This door closes a plasma chamber and is held shut by vacuum, not by a latch. Points are x/z in mm from its centre, seen from the front.

- It meets a flange 390 square. A rubber seal on a 332 square and an RF gasket on a 354 square lie in the flange and need a flat, bare mate.
- Air load: 332² x 0.101 MPa = 11 kN. Bow under 0.5.
- Hinges on the left edge: M4 at z ±120.5 and 17 either side, 9 from the seal face.
- Magnets, 10 x 5, face the flange's at 187/0, -187/±80.5 and -187/±160.5; one for a switch at 160/186.
- Sight hole 30 at the centre. Outside it, a glass disc stands 0.3 off the door on an O-ring 36 x 3, under a ring on four M6, circle 66.7, at 45 degrees.
- Handle: M6 at 170/±47.
- Oxygen plasma inside; 150 a year.

Eleven kilonewtons of air bend this door at every cycle, and its seal face must stay nearly flat. A plain 16 mm plate of 6061 does that: supported on the 332 mm square it bows 0.0443 x 0.101 x 332⁴ / (69,000 x 16³) = 0.2 mm. At the sight hole, counting the hole's doubling and only the 14 mm left under the window's groove, the stress is 2 x 0.287 x 0.101 x 332² / 14² = 33 MPa.

The plate is milled and powder coated outside only, with the window's seat left bare. Its inner face stays bare for the seal, the RF gasket and the plasma.

The window's groove is 2.0 mm deep. With the 0.3 mm gap under the glass, the 3 mm cord is squeezed 23%.

Six magnet pockets, 5.2 mm deep, sink the magnets 0.2 mm below the face. They lie outside both seals, so the magnets never see vacuum or plasma. The M6 holes are blind and stop 2 mm short of the inner face.

The part in OpenSCAD (millimetres):

```openscad
/* Door. y = 0 is its outer face, and the seal face lies at y = 16. */

$fn = 96;
EPS = 0.01;

X = [0, 90, 0];  // turns that lay a tool's z along each way
Y = [-90, 0, 0];
BACK = [90, 0, 0];
BOTH = [-1, 1];
PITCH = [[3, 0.5], [4, 0.7], [5, 0.8], [6, 1], [8, 1.25]];
WINDOW_RING = [36, 3];
GLAND = [3.9, 2.3];  // face groove of the window ring's cord: wide and deep
DOOR = 390;
PLATE = 16;
DOOR_R = 2;
DOOR_CHAMFER = 0.8;
RING_CIRCLE = 66.7;
SIGHT_D = 30;
HANDLE_X = 170;
HANDLE_PITCH = 94;
HINGE_PITCH = 241;
HINGE_HOLES = [-17, 0, 17];
LEAF_HOLE = 9;
LEAF_THREADED = 10.5;
WINDOW_GAP = 0.3;
MAGNET_SEAT = 10.1;
MAGNET_DEEP = 5.2;
CATCH_X = 187;
CATCH_OFF = 40;
CATCHES = concat(
    [[CATCH_X, 0]],
    [for (i = BOTH, j = BOTH) [-CATCH_X, i * HINGE_PITCH / 2 + j * CATCH_OFF]]
);
REED_X = 160;
REED_Z = 186;
PLATE_THREADED = 9.5;

function circle_of(d, start, count = 4) =
    [for (k = [0 : count - 1]) let (a = start + k * 360 / count) d / 2 * [cos(a), sin(a)]];

// Points (x, z) at one depth.
function upright(points, y) = [for (p = points) [p[0], y, p[1]]];

function span(size) = [-size / 2, size / 2];

function hinge_holes(y) =
    [for (z = span(HINGE_PITCH), k = HINGE_HOLES) [-DOOR / 2, y, z + k]];

module at(places, way) {
    for (p = places) translate(p) rotate(way) children();
}

module holes(d, places, way, depth) {
    at(places, way) translate([0, 0, -EPS]) cylinder(d = d, h = depth + EPS);
}

// Blind threads, drilled three pitches deeper, that end in the drill's point.
module tapped(d, places, way, depth) {
    pitch = lookup(d, PITCH);
    core = d - pitch;
    drilled = depth + 3 * pitch;
    at(places, way) rotate_extrude() polygon([
        [0, -EPS],
        [d / 2, -EPS],
        [d / 2, depth],
        [core / 2, depth],
        [core / 2, drilled],
        [0, drilled + 0.3 * core]
    ]);
}

// The face groove of an O-ring whose mate stands gap off the face.
module gland(bore, point, way, gap = 0) {
    at([point], way) translate([0, 0, -EPS]) rotate_extrude()
        translate([bore / 2, 0]) square([GLAND[0], GLAND[1] - gap + EPS]);
}

module plate() {
    corner = DOOR / 2 - DOOR_R;
    rotate(Y) hull() for (x = BOTH, y = BOTH) translate([x * corner, y * corner, 0]) {
        cylinder(r1 = DOOR_R - DOOR_CHAMFER, r2 = DOOR_R, h = DOOR_CHAMFER);
        translate([0, 0, DOOR_CHAMFER]) cylinder(r = DOOR_R, h = PLATE - DOOR_CHAMFER);
    }
}

module door() {
    difference() {
        plate();
        holes(SIGHT_D, [[0, 0, 0]], Y, PLATE + EPS);
        gland(WINDOW_RING[0], [0, 0, 0], Y, WINDOW_GAP);
        tapped(6, upright(concat(circle_of(RING_CIRCLE, 45), [for (z = span(HANDLE_PITCH)) [HANDLE_X, z]]), 0), Y, PLATE_THREADED);
        tapped(4, hinge_holes(PLATE - LEAF_HOLE), X, LEAF_THREADED);
        holes(MAGNET_SEAT, upright(concat([[REED_X, REED_Z]], CATCHES), PLATE), BACK, MAGNET_DEEP);  // magnets for the door switch and the catch
    }
}

door();
```
